I need the head that closes a grab cylinder's barrel, and guides and seals its 80 mm chromed rod. Pressure is 320 bar, in grit and rain; the eyes' friction pushes the rod sideways.

Measure inward from the barrel's open end. An M142 x 2 thread runs to 24 mm, followed by a relief to 28. A smooth seat of 138 mm lies from 32 to 59.5. The barrel is 160 outside. An 11 mm oil port enters through the wall at 53 and must not be blocked. An M8 set screw through the wall at 13 bears on the head's thread and locks it. The piston comes as near as 62. Outside, the rod thickens to 88 mm from 10 mm beyond the barrel's end when it is drawn in.

It must come out for new seals without special machines. Volume is 150 a year.

The oil pushes on the ring between rod and seat: 32 × π/4 × (138² − 80²) = 318 kN. About 18 mm of engaged M142 thread takes this with roughly 54 MPa in shear, which ductile iron carries. It is turned from cast hollow bar, with all fits in one chucking, so that rod and barrel stay in line.

The body reaches 55 mm into the barrel, 7 short of the piston. Its first 9 mm are reduced to 122 mm, so oil from the port gets past. An O-ring with a back-up ring seals on the 138 mm seat.

The bore is 80.4 mm, and a 15 mm guide ring carries the rod, so iron never touches chrome. Two grooves hold rod seals, one behind the other, and an outer one holds a wiper against grit.

A flange 6 mm thick and 154 across stops on the barrel and stays clear of the rod's thicker part. Four 10 mm holes in its face take a pin spanner, once the barrel's M8 screw is slackened.

The part in FreeCAD (millimetres):

```python
"""Gland. Its inner end stands on z = 0 and z points out of the barrel, whose open end lies at z = 55."""

import math
import FreeCAD as App
import Part
from FreeCAD import Vector

LEAD = 1  # lead-in chamfer of bores, spigots and seats
BARREL_D = 160
ROD_D = 80
GUIDE_RING_T = 1.5
BACK_UP_T = 1.5
GLAND_L = 61
GLAND_NOSE_D = 122
GLAND_NOSE = 9
GLAND_FLANGE = 6
GLAND_FLANGE_D = 154
GLAND_SEAT_D = 138
GLAND_THREAD_D, GLAND_THREAD_L, GLAND_BORE = 142, 24, 80.4  # major diameter, length, bore
GLAND_ORING_AT, ORING_W, GLAND_ORING_D = 13, 5, 131.6  # its back-up ring lies behind it
ROD_GUIDE_AT = 4
ROD_GUIDE_W = 15
ROD_SEALS_AT = (21, 38)
ROD_SEAL_W = 11
ROD_SEAL_D = 95
WIPER_AT = 54
WIPER_W = 5
WIPER_D = 88
WIPER_MOUTH_D = 85.5
WIPER_H = 8
SPANNER_D, SPANNER_DEEP, SPANNER_R = 10, 9, 59  # holes for a pin spanner


def half_section(*points):
    """The half section (radius, height) of a turned piece."""
    corners = [Vector(r, 0, z) for r, z in points]
    return Part.Face(Part.makePolygon(corners + corners[:1]))


def turned(*points):
    """The solid turned about z from a half section."""
    return half_section(*points).revolve(Vector(0, 0, 0), Vector(0, 0, 1), 360)


def drilled(d, depth):
    """The space of a hole sunk from the origin, which ends in the drill's point."""
    return turned((0, 0), (d / 2, 0), (d / 2, -depth), (0, -depth - 0.3 * d))


def groove(part, d0, d1, z, width):
    """Cuts a ring groove between two diameters, from z upward."""
    return part.cut(turned((d0 / 2, z), (d1 / 2, z), (d1 / 2, z + width), (d0 / 2, z + width)))


RELIEF_W = 4
GLAND_RELIEF_D = GLAND_THREAD_D - 3
GLAND_SHOULDER, GLAND_R = GLAND_L - GLAND_FLANGE, GLAND_SEAT_D / 2 - 0.05
GLAND = [(GLAND_NOSE_D / 2 - LEAD, 0), (GLAND_NOSE_D / 2, LEAD), (GLAND_NOSE_D / 2, GLAND_NOSE), (GLAND_R - LEAD, GLAND_NOSE), (GLAND_R, GLAND_NOSE + LEAD),
         (GLAND_R, GLAND_SHOULDER - GLAND_THREAD_L + 1), (GLAND_THREAD_D / 2 - 1.5, GLAND_SHOULDER - GLAND_THREAD_L + 1), (GLAND_THREAD_D / 2, GLAND_SHOULDER - GLAND_THREAD_L + 2.5),
         (GLAND_THREAD_D / 2, GLAND_SHOULDER), (GLAND_FLANGE_D / 2, GLAND_SHOULDER), (GLAND_FLANGE_D / 2, GLAND_L - LEAD), (GLAND_FLANGE_D / 2 - LEAD, GLAND_L)]
GLAND_GROOVES = (ROD_D + 2 * GUIDE_RING_T, ROD_GUIDE_AT, ROD_GUIDE_W), *[(ROD_SEAL_D, z, ROD_SEAL_W) for z in ROD_SEALS_AT], (WIPER_D, WIPER_AT, WIPER_W)

part = turned((GLAND_BORE / 2 + LEAD, 0), *GLAND, (GLAND_BORE / 2, GLAND_L), (GLAND_BORE / 2, LEAD))
part = groove(part, GLAND_ORING_D, GLAND_SEAT_D, GLAND_ORING_AT, ORING_W + BACK_UP_T)
part = groove(part, GLAND_RELIEF_D, BARREL_D, GLAND_SHOULDER - RELIEF_W, RELIEF_W)
for d, z, width in (*GLAND_GROOVES, (WIPER_MOUTH_D, WIPER_AT, WIPER_H)):
    part = groove(part, ROD_D, d, z, width)
for i in range(4):
    a = math.radians(90 * i)
    hole = drilled(SPANNER_D, SPANNER_DEEP)
    hole.translate(Vector(SPANNER_R * math.cos(a), SPANNER_R * math.sin(a), GLAND_L))
    part = part.cut(hole)

result = part.removeSplitter()
Part.show(result)
```
